Design the underbody of a small quadcopter: it fences four propellers, encloses two circuit boards and is what the aircraft stands on. Measured from the ground at the centre, nose toward -y, the 50.8 mm propellers turn at (±30.75, ±30.75) with blades from about 6.7 to 11 mm up. Threaded M2 posts, 3.5 mm across, end 9 mm up at (±27.3, 0) and (0, ±35), below a plate at 21 mm, whose side tabs end at x = ±30.3. A power plug 7.4 mm wide hangs under the plate down to 17.5 mm, from y = -31.2 to -27.3. The boards are turned by 45 degrees and have their undersides at 8.2 and 17 mm; the lower is 29.2 mm square with ears at its corners out to 30.9 mm, the upper 30 mm square. Their long M2 screws, at (±18, 0) and (0, ±18), end 5 mm up; motor leads leave along each diagonal just above 12.2 mm. A USB-C plug body of 12.35 x 6.5 mm enters from the front right (-x, -y), 6.6 mm up and 3.9 mm off the diagonal, away from the nose. A push button at (0, 13.2) faces down at 6.6 mm and is worked from outside. The lower board needs cooling air. A 1 m fall can load the part with 210 N; yearly need is 20,000, within 140 mm square.

Knocks call for a tough material, so this is one nylon moulding. The rim is 5.3 mm high and follows the outer side of each propeller as part of an octagon, 134 mm over all. The belly's hollow flanks come closest to the blades and leave them 1.9 mm.

The rim is a channel 8 mm wide, open to the underside, with walls and floor of 1.2 mm, because it must bear the 210 N of a fall. A single wall of 1.1 to 2.2 mm, 125 mm over all, doesn't: taken in the middle of one lobe's outermost flat, the load bends its section of 2.9 mm³ with about 1,240 N mm, which is 430 MPa where moist nylon yields near 45. The channel's section is 39 mm³. As it lies further out, the load bends it with 0.193 x 210 N x 32.8 mm, or about 1,330 N mm, which is about 34 MPa. The price is about 7 g. A bead at the floor's height touches first, so that the knock goes into the floor.

All openings must come from a straight pull. The USB window and the vents therefore run down to the underside, and the flanks lean 3 degrees on their inside where the mould halves shut. Each flank is cut down to 12.2 mm for the motor leads.

The posts stand in sockets with 1.5 mm of nylon beneath them for the screw heads, and the holes are 2.4 mm to allow for swelling. Four hollow legs with studded soles carry the aircraft.

A flap 0.6 mm thick in the floor works the button through a post that ends 0.45 mm below it. Bending it by 0.6 mm strains the nylon by about 1 %.

The model, in build123d:

```python
"""Guard."""

import functools
import math
from build123d import *

UP = (Align.CENTER, Align.CENTER, Align.MIN)
DRAFT = 0.7  # degrees, on all mouldings
SLOPE = math.tan(math.radians(DRAFT))
SHUT_DRAFT = 3  # degrees, at a window's edge where the halves of a mould shut on each other
SHUT_SLOPE = math.tan(math.radians(SHUT_DRAFT))
WALL = 0.9
MOTOR_XY = 30.75
ROTORS = [("rear right rotor", -1, 1, -1, 200), ("front right rotor", -1, -1, 1, 176), ("front left rotor", 1, -1, -1, 10), ("rear left rotor", 1, 1, 1, 340)]
FRAME_Z = 21
TAB_X = 30.3
M2_MOULDED = 2.4
STANDOFF_X, STANDOFF_Y, STANDOFF_D, STANDOFF_L = 27.3, 35, 3.5, 12
STANDOFFS = [(STANDOFF_X, 0), (-STANDOFF_X, 0), (0, -STANDOFF_Y), (0, STANDOFF_Y)]
RIM_Z, RIM_TOP, BEAD_Z = 7.5, 12.8, 11.5
RIM_OUTSIDE = [(36, RIM_Z), (36.1, 11.3), (36.3, BEAD_Z), (36.3, 12.5), (36.05, RIM_TOP)]
RIM_INSIDE = [(28.3, RIM_Z), (28.4, RIM_TOP)]
RIM_HOLLOW = [(29.5, RIM_Z), (29.6, BEAD_Z + 0.1), (34.7, BEAD_Z + 0.1), (34.8, RIM_Z)]  # makes the rim a channel, open to the underside, which bears a fall on one lobe
LOBE_PATH, LOBE_SKEW, LOBE_CORE = 30, 0.25, 26.5  # the slanted flats lie closer in; the corners' centres lie on the core octagon
WELL_R = 27.3  # the belly's hollow flanks, about each motor
WAIST_Z = 8  # where the belly is widest
WEB_END, BRIDGE_END, NOTCH_HALF, BLADE_HALF = 43.4, 57, 2.3, 2.3
WEB_SLOTS, BRIDGE_SLOT = (23.8, 28.5), 54  # their inner edges: under the side webs and the end webs; under the bridges
SIDE_BLADE = [(25.4, RIM_TOP - 1), (25.4, FRAME_Z), (TAB_X + 0.3, FRAME_Z), (TAB_X + 0.4, 24.4), (31.6, 24.4), (36.1, 18), (41.7, 13.6), (45.5, RIM_TOP), (45.5, RIM_TOP - 0.9)]
END_BLADE = [(31.4, RIM_TOP - 1), (31.4, FRAME_Z), (38, FRAME_Z), (38.6, 18.5), (42, 14), (46, RIM_TOP), (46, RIM_TOP - 0.9)]
PILLAR_X, PILLAR_Y = 25.7, 32.6
FLOOR_Z, BELLY_X, BELLY_Y = 3.3, 23.2, 24.2
TROUGH = [(7.2, 12.2), (12.8, FRAME_Z)]  # the cut-down of each flank: half width and height
LEG_L, LEG_HALF, SOLE_HALF, SOLE_Z, STUD = 6.8, 5.4, 3.9, 0.25, 0.8
USB_WINDOW, USB_WINDOW_Z = (-9.2, 8.5), 8.9
USB_PLUG, USB_PLUG_X, USB_PLAY = (12.35, 6.5), 14.7, 0.3  # the window is 1.2 larger where the overmould of a USB Type-C plug passes
VENTS, VENT_W, VENT_Z, VENT_IN = [-5.7, -1.2, 3.3, 7.8], 2.2, 6.3, 13.8
CHANNEL_HALF = 1.2  # the webs are cored from below
KEY_ROOT, KEY_TIP, KEY_HALF, KEY_SLIT, KEY_T = 6, 15, 1.6, 0.5, 0.6
BOOT_Y = 13.2
BUTTON_H = 1.6
KEY_POST_D = 1.4
KEY_GAP = 0.45
BOARD_T = 1
GROMMET_LONG = 1.4
GROMMET_SHORT = 0.9
NUT_H, SPACER_L = 1.6, 5.5  # a nut under the plate holds each long screw fast
VIDEO_Z = FRAME_Z - NUT_H - GROMMET_LONG - BOARD_T
FLIGHT_Z = VIDEO_Z - GROMMET_SHORT - SPACER_L - GROMMET_LONG - BOARD_T
USB_Y = 3.9
USB_H = 3.2
USB_WAY_TOP = FLIGHT_Z - USB_H / 2 + USB_PLUG[1] / 2 + USB_PLAY
DOCK_BOARD_Y = -26
POWER_SOCKET = (6.2, 7.4, 4.2)
POWER_GRIP = 3.5


def at(z, sketch):
    return Pos(0, 0, z) * sketch


def outline(points, radius=0):
    """A polygon; radius rounds all its corners, or each by a list."""
    area = sum(a[0] * b[1] - a[1] * b[0] for a, b in zip(points, points[1:] + points[:1]))
    radii = radius if isinstance(radius, list) else [radius] * len(points)
    with BuildSketch() as shape:
        Polygon(*(points if area > 0 else points[::-1]), align=None)
        for point, r in zip(points, radii):
            if r:
                fillet(shape.vertices().sort_by_distance((*point, 0))[0], r)
    return shape.sketch


def oblong(x0, x1, y0, y1, radius=0, less=0):
    x0, x1, y0, y1 = x0 + less, x1 - less, y0 + less, y1 - less
    return outline([(x0, y0), (x1, y0), (x1, y1), (x0, y1)], radius)


def tapered(sketch, z0, z1, draft=DRAFT):
    """A plan at z0, drawn out to z1 and narrowing on its way."""
    with BuildPart() as block:
        extrude(sketch, amount=abs(z1 - z0), taper=draft)
    return at(z0, block.part if z1 > z0 else block.part.mirror(Plane.XY))


def drafted(x0, x1, y0, y1, z0, z1, radius=0, draft=DRAFT):
    return tapered(oblong(x0, x1, y0, y1, radius), z0, z1, draft)


def peg(x, y, d, z0, z1):
    """A round of diameter d at z0, which narrows toward z1."""
    radii = d / 2, d / 2 - abs(z1 - z0) * SLOPE
    with BuildPart() as pin:
        with Locations((x, y, min(z0, z1))):
            Cone(*(radii if z1 > z0 else radii[::-1]), abs(z1 - z0), align=UP)
    return pin.part


def across_x(points, half):
    """A profile in y and z, drawn out to both sides."""
    with BuildPart() as bar:
        extrude(Plane.YZ * outline(points), amount=half, both=True)
    return bar.part


def across_y(points, half):
    """A profile in x and z, drawn out fore and aft."""
    with BuildPart() as bar:
        extrude(Plane.XZ * outline(points), amount=half, both=True)
    return bar.part


def outward(sx, sy):
    return math.degrees(math.atan2(sy, sx))


def lobe_corners(flat):
    """A lobe's octagon, that far across from the motor's axis, from the side web round to the nose or tail web."""
    half = (flat - LOBE_SKEW) * math.sqrt(2) - flat
    return [(half, -flat), (flat, -half), (flat, half), (half, flat), (-half, flat), (-flat, half)]


def lobe_rim():
    with BuildPart() as rim:
        with BuildLine() as path:
            FilletPolyline(*lobe_corners(LOBE_PATH), radius=LOBE_PATH - LOBE_CORE)
        start, heading = path.line @ 0, path.line % 0
        section = outline([(flat - LOBE_PATH, z) for flat, z in RIM_OUTSIDE + RIM_INSIDE[::-1] + RIM_HOLLOW])
        sweep(Plane(start, x_dir=heading.cross(Vector(0, 0, 1)), z_dir=-heading) * section, path=path.line)
    return rim.part


def star(block, *wells):
    """What is left of a block between the four propeller wells; a well has its radius at the first height and narrows toward the second, by its draft."""
    with BuildPart() as body:
        add(block)
        for r, z0, z1, draft in wells:
            well = Pos(MOTOR_XY, MOTOR_XY) * tapered(outline([(-r, -r), (40, -r), (40, 40), (-r, 40)], [r, 0, 0, 0]), z0, z1, draft)
            add([Rot(0, 0, 90 * k) * well for k in range(4)], mode=Mode.SUBTRACT)
    return body.part


def flank(sx, sy):
    """Turns a shape that lies along +x onto a diagonal; its +y then points to the nose or the tail."""
    return lambda part: Rot(0, 0, outward(sx, sy)) * (part if sx * sy > 0 else part.mirror(Plane.XZ))


def flank_window(x0, y0, y1, top):
    """Through the front right flank, open to the underside; above the waist its edges lean."""
    with BuildPart() as window:
        add(drafted(x0, 22, y0, y1, -1, min(top, WAIST_Z)))
        if top > WAIST_Z:
            add(tapered(oblong(x0, 22, y0, y1, less=(WAIST_Z + 1) * SLOPE), WAIST_Z, top, SHUT_DRAFT))
    return flank(-1, -1)(window.part)


def usb_way(more, top):
    """The way of a USB-C plug."""
    half = USB_PLUG[0] / 2 + USB_PLAY + more
    return flank_window(USB_PLUG_X - more, -USB_Y - half, -USB_Y + half, top)


@functools.cache
def guard_room():
    """The inside of the belly and its legs, and the standoffs' sockets: all open to the top."""
    top, floor = FRAME_Z + 5, FLOOR_Z + WALL
    with BuildPart() as space:
        add(drafted(-BELLY_X + WALL - 0.15, BELLY_X - WALL + 0.15, -BELLY_Y + WALL, BELLY_Y - WALL, top, floor))
        add(drafted(-PILLAR_X + WALL + 0.3, PILLAR_X - WALL - 0.3, -PILLAR_Y + WALL, PILLAR_Y - WALL, top, RIM_Z + 1.1))
    with BuildPart() as room:
        inner, lean = WELL_R + WALL + 0.3, (USB_WAY_TOP - floor + 1) * (SHUT_SLOPE - SLOPE)
        add(star(space.part, (inner, floor - 1, top + 1, DRAFT), (inner + lean, floor - 1, top + 1, SHUT_DRAFT)))  # the flanks lean inside, up to the window's head
        for k in range(4):
            out = BELLY_Y if k % 2 else BELLY_X
            add(Rot(0, 0, 90 * k) * drafted(out - LEG_L + WALL + 0.2, out - WALL - 0.3, -SOLE_HALF + 0.8, SOLE_HALF - 0.8, floor + 0.5, SOLE_Z + WALL))
        add(usb_way(WALL, floor), mode=Mode.SUBTRACT)
        add(drafted(-POWER_SOCKET[1], POWER_SOCKET[1], DOCK_BOARD_Y - BOARD_T - POWER_SOCKET[2] - 0.4, DOCK_BOARD_Y - BOARD_T + 0.3, top, FRAME_Z - POWER_GRIP - 0.5))  # room for the power plug
        for x, y in STANDOFFS:
            add(peg(x, y, STANDOFF_D + 0.95, top, FRAME_Z - STANDOFF_L))
            add(Rot(0, 0, outward(x, y)) * Pos(math.hypot(x, y) + 0.2, 0) * drafted(-1.5, 1.5, -4, 4, top, RIM_TOP + 0.4))  # the standoff shows through the web
        add(drafted(-KEY_HALF - KEY_SLIT - 0.2, KEY_HALF + KEY_SLIT + 0.2, KEY_ROOT - 0.5, KEY_TIP + KEY_SLIT + 0.2, floor + 0.1, FLOOR_Z + KEY_T))
        add(peg(0, BOOT_Y, KEY_POST_D, FLOOR_Z, FLIGHT_Z - BUTTON_H - KEY_GAP), mode=Mode.SUBTRACT)
    return room.part


@functools.cache
def guard_openings():
    """Windows, vents and channels that are open to the underside."""
    cuts = [flank_window(VENT_IN + 0.5, *USB_WINDOW, USB_WINDOW_Z), usb_way(0, USB_WAY_TOP)]
    for sx, sy in ((1, -1), (1, 1), (-1, 1)):
        cuts += [flank(sx, sy)(drafted(VENT_IN, 21, t - VENT_W / 2, t + VENT_W / 2, FLOOR_Z - 1, VENT_Z)) for t in VENTS]
    slit = oblong(-KEY_HALF - KEY_SLIT, KEY_HALF + KEY_SLIT, KEY_ROOT, KEY_TIP + KEY_SLIT) - oblong(-KEY_HALF, KEY_HALF, 0, KEY_TIP)
    cuts.append(tapered(slit, FLOOR_Z - 0.1, FLOOR_Z + KEY_T + 0.05))
    for turn, blade, start in ((0, SIDE_BLADE, STANDOFF_X + 3.2), (90, END_BLADE, STANDOFF_Y + 3)):
        roof = [(x - 0.9, z - 0.9) for x, z in blade[-5:-2]]
        with BuildPart() as channel:
            add(drafted(start, WEB_END - 1.6, -CHANNEL_HALF, CHANNEL_HALF, RIM_Z - 1, FRAME_Z - 1.2))
            add(across_y([(20, 0), (20, roof[0][1]), *roof, (WEB_END, RIM_TOP - 1.4), (WEB_END, 0)], 5), mode=Mode.INTERSECT)
        cuts += [Rot(0, 0, turn + k) * channel.part for k in (0, 180)]
    return cuts


def leg(out):
    """A leg on +x, flush with the belly's end, with a bevelled and studded sole."""
    with BuildPart() as foot:
        add(drafted(out - LEG_L, out, -LEG_HALF, LEG_HALF, RIM_Z, SOLE_Z))
        add(tapered(oblong(out - LEG_L + 0.9, out - 0.7, -SOLE_HALF, SOLE_HALF, less=-8), SOLE_Z + 8, SOLE_Z, 45), mode=Mode.INTERSECT)
        with Locations((out - LEG_L / 2 + 0.1, 0)):
            with GridLocations(1.8, 1.9, 3, 4):
                Box(STUD, STUD, SOLE_Z, rotation=(0, 0, 45), align=UP)
    return foot.part


@functools.cache
def make_guard():
    wells = [(WELL_R + abs(z - WAIST_Z) * SLOPE, z, WAIST_Z, DRAFT) for z in (-1, 26)]
    rim = lobe_rim()
    notch = [(WEB_END + 0.2, RIM_Z), (WEB_END + NOTCH_HALF, BEAD_Z + 0.2), (WEB_END + NOTCH_HALF + 0.8, RIM_TOP)]  # the webs' ends, in the hollow where two lobes meet
    webs = notch + [(-out, z) for out, z in notch[::-1]]
    with BuildPart() as core:
        add(across_x(webs, BRIDGE_END))
        add(across_y(webs, BRIDGE_END), mode=Mode.INTERSECT)
        add(drafted(-PILLAR_X, PILLAR_X, -PILLAR_Y, PILLAR_Y, RIM_TOP, FRAME_Z))
        add(drafted(-BELLY_X, BELLY_X, -BELLY_Y, BELLY_Y, RIM_Z, FLOOR_Z))
        for k in range(4):
            add(Rot(0, 0, 90 * k) * leg(BELLY_Y if k % 2 else BELLY_X))
    with BuildPart() as guard:
        add(star(core.part, *wells))
        for k in range(4):
            turn = Rot(0, 0, 90 * k)
            add(turn * Pos(MOTOR_XY, MOTOR_XY) * rim)
            # The web's blade, and the bridge over the notch between two lobes
            blade = across_y(END_BLADE if k % 2 else SIDE_BLADE, 5) & drafted(20, 50, -BLADE_HALF - 0.3, BLADE_HALF + 0.3, RIM_TOP - 2, 26, draft=2 * DRAFT)
            add(turn * blade)
            extrude(turn * at(BEAD_Z + 0.1, outline([(WEB_END - 0.8, 0), (BRIDGE_END, WEB_END - 0.8 - BRIDGE_END), (BRIDGE_END, BRIDGE_END - WEB_END + 0.8)])), amount=RIM_TOP - BEAD_Z - 0.1)
        for _, sx, sy, _, _ in ROTORS:
            (low, sill), (high, top) = TROUGH
            add(flank(sx, sy)(Pos(18, 0) * across_x([(-low, sill), (low, sill), (high, top), (high, top + 1), (-high, top + 1), (-high, top)], 5)), mode=Mode.SUBTRACT)
        add(guard_room(), mode=Mode.SUBTRACT)
        for cut in guard_openings():
            add(cut, mode=Mode.SUBTRACT)
        with Locations(*[(x, y, RIM_Z) for x, y in STANDOFFS]):
            Cylinder(M2_MOULDED / 2, 4, mode=Mode.SUBTRACT)
        extrude(at(FLOOR_Z, oblong(-4.5, 4.5, -4, 4, 1.5)), amount=0.15, mode=Mode.SUBTRACT)  # badge recess
        for k in range(4):  # shallow slots under each web and each bridge
            turn, inner = Rot(0, 0, 90 * k), WEB_SLOTS[k % 2]
            extrude(turn * at(RIM_Z, oblong(inner, inner + 1, -1.3, 1.3)), amount=0.25, mode=Mode.SUBTRACT)
            extrude(turn * at(BEAD_Z + 0.1, oblong(BRIDGE_SLOT, BRIDGE_SLOT + 1.4, -1.7, 1.7)), amount=0.25, mode=Mode.SUBTRACT)
    return guard.part


result = make_guard()
```
